When a helicopter lands tail-low, something cheap to replace should touch the ground before the tail rotor does. That is this part's job.

The datum is the tail rotor's axis, on the craft's centre line, with y aft and z up. The rotor is 550 mm across and turns 130 mm to one side. The craft tips about its runners' rear ends, 1,428 mm ahead of the datum and 588 mm below it.

The guard hangs under a flat bracket at z = -35. Four M5 screws go up through it at x = ±17, y = 0 and 18. Behind y = -10, other parts leave 45 mm free on either side of the centre line; ahead of that the steering linkage moves.

Allow for 300 N from below and 100 N from the side, with stones and wet crops. 120 a year.

Seen from the runners' ends, the rotor's disc meets the ground when the craft tips about 12°. The guard must get there first, so it sweeps down and aft to z = -290, between y = 118 and 152. It touches at about 11°, with the disc still some 30 mm up.

Printed PA12 suits a curved fin with a foot: no tool is needed at this volume, and it gives under a knock instead of denting.

The fin is 18 mm thick and about 38 mm deep at the top. There 300 N from below acts at about 120 mm: 36 N m on 4,200 mm³, or 9 MPa. A side knock of 100 N at the tip, 270 mm along the fin, gives 14 MPa. Both are well below what PA12 bears.

The long edges are rounded to 4 mm, so that crops slide off. The foot is 48 × 48 × 8 mm and spreads the four screws' load.

The part in CadQuery (millimetres):

```python
"""Stone guard."""

import cadquery as cq

BOX_Z = 29
BRACKET_T = 6
GUARD_FOOT_T = 8
STONE_GUARD_SIDE = [(-6, -38), (36, -38), (134, -262), (150, -268), (152, -284), (118, -290), (92, -250), (90, -226), (72, -208), (70, -184), (52, -166)]  # (y, z)

tail_bracket_screws = [(x, y) for x in (-17, 17) for y in (0, 18)]

top = -BOX_Z - BRACKET_T

foot = (
    cq.Workplane("XY", origin=(0, 0, top))
    .moveTo(0, 16)
    .rect(48, 48)
    .extrude(-GUARD_FOOT_T)
    .edges("|Z")
    .fillet(5)
    .pushPoints(tail_bracket_screws)
    .hole(5.5)
)

guard = (
    cq.Workplane("YZ", origin=(-9, 0, 0))
    .polyline(STONE_GUARD_SIDE)
    .close()
    .extrude(18)
    .edges("|X")
    .fillet(5)
    .faces("<X or >X")
    .edges()
    .fillet(4)
    .union(foot)
)

result = guard
```
